- Body of a self-releasing hook at the end of a drone's winch line. It holds the pivot of a swinging jaw.
- Datum: the jaw's pivot axis, x along it, z up.
- Pivot pin: 3 mm, up to 36 mm long, pressed in.
- Jaw: 21.8 mm wide at the pivot, over a round hub of 7 mm diameter, and 18 mm wide elsewhere. It needs a stop 6.8 mm above the axis.
- Above: a 9.8 mm stem with a 12 mm, 90° countersunk head, pulled up from below. A magnet ring 14 × 10 × 2 mm lies round it, and the dock starts at z 13.
- Parcel's bail: two bars, x 11.5 to 14.5 on each side, 8 mm wide in y, tops at z −7.5. They may rise 3.1 mm and must not slip off sideways.
- Load: 125 N.
- Empty, it must draw a 0.7 mm line taut over two sheaves.
- Outdoors; 25 a year.

Weight is wanted here, so the fork is stainless 303, about 40 g, milled in profile from 14 mm thickness.

- The slot is 22.4 mm wide and leaves the jaw 0.3 mm per side. Its roof, at z 6.8, is the jaw's stop.
- Below z −4 the legs thin from 7.3 to 3 mm. That recess takes the bail's bars with 1 mm to spare and room to rise. The legs run on down to z −16 and keep the bars in place sideways.
- The bridge is 4.2 mm thick and countersunk from below, so the load pulls the stem's head into its seat and doesn't rely on glue.
- The weakest section is beside the stem's hole, with about 2 mm of steel on each side. At 125 N it sees some 700 N mm, or about 70 MPa.
- The inner corners of slot and recess have 2.2 mm radii, which avoid sharp notches. The upper outer corners have the same radius.

The model, in CadQuery:

```python
"""Hook. A steel fork, whose weight draws the empty line taut; the jaw's pin runs along x through the origin."""

import cadquery as cq

DOWN = (0, 0, -1)
HOOK_W = 37
HOOK_T = 14
PIN_D = 3
BRIDGE, FORK_SLOT, FORK_RECESS, FORK_DEPTH, FORK_R = (6.8, 11), 11.2, (15.5, -4), 16, 2.2
STEM_HEAD = 12
STEM_SEAT = 10

CROSS_HOLE = PIN_D - 0.02
FORK_HALF = [(HOOK_W / 2, BRIDGE[1]), (HOOK_W / 2, -FORK_DEPTH), (FORK_RECESS[0], -FORK_DEPTH), FORK_RECESS, (FORK_SLOT, FORK_RECESS[1]), (FORK_SLOT, BRIDGE[0])]
STEM_SINK = STEM_HEAD + 0.4

fork = (
    cq.Workplane("XZ")
    .polyline(FORK_HALF + [(-x, z) for x, z in FORK_HALF[::-1]])
    .close()
    .extrude(HOOK_T / 2, both=True)
    .edges("|Y")
    .filter(lambda e: (round(abs(e.Center().x), 1), round(e.Center().z, 1)) in (FORK_HALF[0], FORK_RECESS, FORK_HALF[-1]))
    .fillet(FORK_R)
)

hook = (
    fork
    .copyWorkplane(cq.Workplane(cq.Plane((0, 0, BRIDGE[0]), (1, 0, 0), DOWN)))
    .cskHole(STEM_SEAT, STEM_SINK, 90)
    .cut(cq.Workplane("YZ").circle(CROSS_HOLE / 2).extrude(HOOK_W, both=True))
)

result = hook
```
